Fingers must stay out of the gap between two parallel links of a lifting arm. Please design the cover for the upper link.

Datum: the upper link's rear pivot, x along the link, heights measured from its pivot line. The link is 94 wide, has its front pivot at x = 325, ends rounded at 22 mm radius, and a flat top at 22. M4 threads lie in that top at x = 75 and 215, 26 either side of the middle, and an M5 thread for a conduit clip at x = 150.

The lower link is as wide and as high as the upper one. Its pivot line is 100 mm away when level and 50 mm at the steepest. Its own cover has inner faces 103 apart and side walls that end 58 mm above its pivot line from x = 60 to 250, and fall from there to 50 mm at the rear pivot and 26 mm at the front one. The two covers must pass each other without touching.

No load beyond a hand's pressure. Visible, wiped daily. Ten a year, and shapes may change by customer.

Ten covers a year with possible changes rule out a mould, so this is powder-printed PA12, painted, with 2.5 mm walls.

It is an upturned channel that sits on the link's flat top. Its inside is 96 mm wide, 1 mm clear of the link on each side; its outside is 101, so it slides into the lower cover with another 1 mm a side.

The side walls hang 42 mm below the pivot line. With the links level, 100 mm apart, their edges come exactly to the 58 mm height at which the lower cover begins, so along the middle no open gap faces a finger. At every other angle the walls overlap there.

These walls can't guard the ends. With the links level, 18 mm stands open between the covers at the rear pivot and 17 mm at x = 290, widening to 41 mm at the front pivot: room for a finger, and it closes as the arm moves. So I ask the designers of the two blocks that hold the pivots for a fixed plate on either side of each block, four in all. The opening reaches about 80 mm in from the pivots, at the front with the arm a little raised; the plates run from 85 mm in to 35 mm past the pivots, and from the lower pivot's height to 15 mm above the upper one, which hides it from the side at every angle. Their inner faces are 112 mm apart: 1.5 mm a side outside the lower cover, which measures 109 over its walls, and 5.5 mm a side outside this one. The rear plates are cut out to a radius of 51 mm round the lower pivot, to clear the 100 mm rings on the lower cover's sides. A finger could still come in from beyond the pivots, between the two plates of a block. So I also ask for an end wall on each block, as high as the plates, 101 mm wide and cut out only where the block passes. It stands from 33 to 36 mm past the pivots; this cover reaches 30 mm past them at most, and so clears it by 3 mm. The wall fits between the lower cover's inner faces with 1 mm a side, and leaves 5.5 mm to each plate. Its foot is turned in to 25 mm past the lower pivot, 3 mm short of the lower link's rounded end, against a finger from below. The arm must not be used until all four plates and both end walls are on.

The sides run 26 mm past both pivots, with rounded corners, and cover the link's ends. The top panel stops short of both pivots. Four 4.5 mm holes take the M4 screws, and a 5.5 mm hole lets the clip's screw through.

The model, in build123d:

```python
"""Upper bar cover, drawn upside down: the origin is the link's rear pivot, and z points down when it is fitted."""

from build123d import *

CLEAR = {2.5: 2.9, 3: 3.4, 4: 4.5, 5: 5.5, 6: 6.6, 8: 9, 10: 11, 12: 13.5}
WALL = 2.5  # sintered covers
BAR_L = 325
BAR_H = 44
UPPER_COVER_Y = 48
DOWN = (Align.CENTER, Align.CENTER, Align.MAX)
FLIP = Rot(180, 0, 0)
FACING = {"+x": Rot(0, 90, 0), "-x": Rot(0, -90, 0), "+y": Rot(-90, 0, 0), "-y": Rot(90, 0, 0), "+z": Rot(0, 0, 0), "-z": FLIP}


def outline(*corners, plane=Plane.XY):
    """A closed sketch through corners (x, y) or (x, y, radius)."""
    radii = [corner[2] if len(corner) > 2 else 0 for corner in corners]
    with BuildSketch(plane) as sketch:
        with BuildLine():
            if any(radii):
                FilletPolyline(*[corner[:2] for corner in corners], radius=radii, close=True)
            else:
                Polyline(*[corner[:2] for corner in corners], close=True)
        make_face()
    face = sketch.sketch.face()
    return face if face.normal_at().dot(plane.z_dir) > 0 else -face


def spots(facing, *points):
    """Places on a face that looks that way; a screw put there goes into the face."""
    return [Pos(*point) * FACING[facing] for point in points]


def moved(frame, places, out=0):
    """Places taken into another frame, and lifted off their face by out."""
    return [frame * place * Pos(0, 0, out) for place in places]


def holes(places, d, depth, out=0):
    with Locations(*moved(Pos(), places, out)):
        Cylinder(d / 2, depth, align=DOWN, mode=Mode.SUBTRACT)


def block(x, y, z, mode=Mode.ADD):
    """A box between two values on each axis."""
    with Locations((sum(x) / 2, sum(y) / 2, sum(z) / 2)):
        Box(abs(x[1] - x[0]), abs(y[1] - y[0]), abs(z[1] - z[0]), mode=mode)


def both(half):
    return -half, half


COVER_SCREWS = [(x, y) for x in (75, 215) for y in both(26)]
CLIP_X = 150


def channel(inner, floor, wall, radius):
    """The section of a cover along x that is open above."""
    with BuildSketch(Plane.YZ.offset(-100)) as section:
        add(outline(*[(way * (inner + wall), z, radius) for way, z in ((-1, floor), (1, floor), (1, 200), (-1, 200))]))
        add(outline(*[(way * inner, z, radius - wall) for way, z in ((-1, floor + wall), (1, floor + wall), (1, 190), (-1, 190))]), mode=Mode.SUBTRACT)
    return section.sketch


low = -BAR_H / 2 - WALL
with BuildPart() as shell:
    extrude(channel(UPPER_COVER_Y, low, WALL, 3.5), 500)
    extrude(outline((-26, low - 1, 24), (BAR_L + 26, low - 1, 24), (BAR_L + 26, 20, 20), (BAR_L - 20, 42, 20), (20, 42, 20), (-26, 20, 20), plane=Plane.XZ), 100, both=True, mode=Mode.INTERSECT)
    for span in ((-50, 20), (BAR_L - 52, BAR_L + 50)):
        block(span, both(UPPER_COVER_Y), (low - 1, 0), Mode.SUBTRACT)
    holes(spots("-z", *[(*hole, low) for hole in COVER_SCREWS]), CLEAR[4], WALL)
    holes(spots("-z", (CLIP_X, 0, low)), CLEAR[5], WALL)

result = shell.part
```
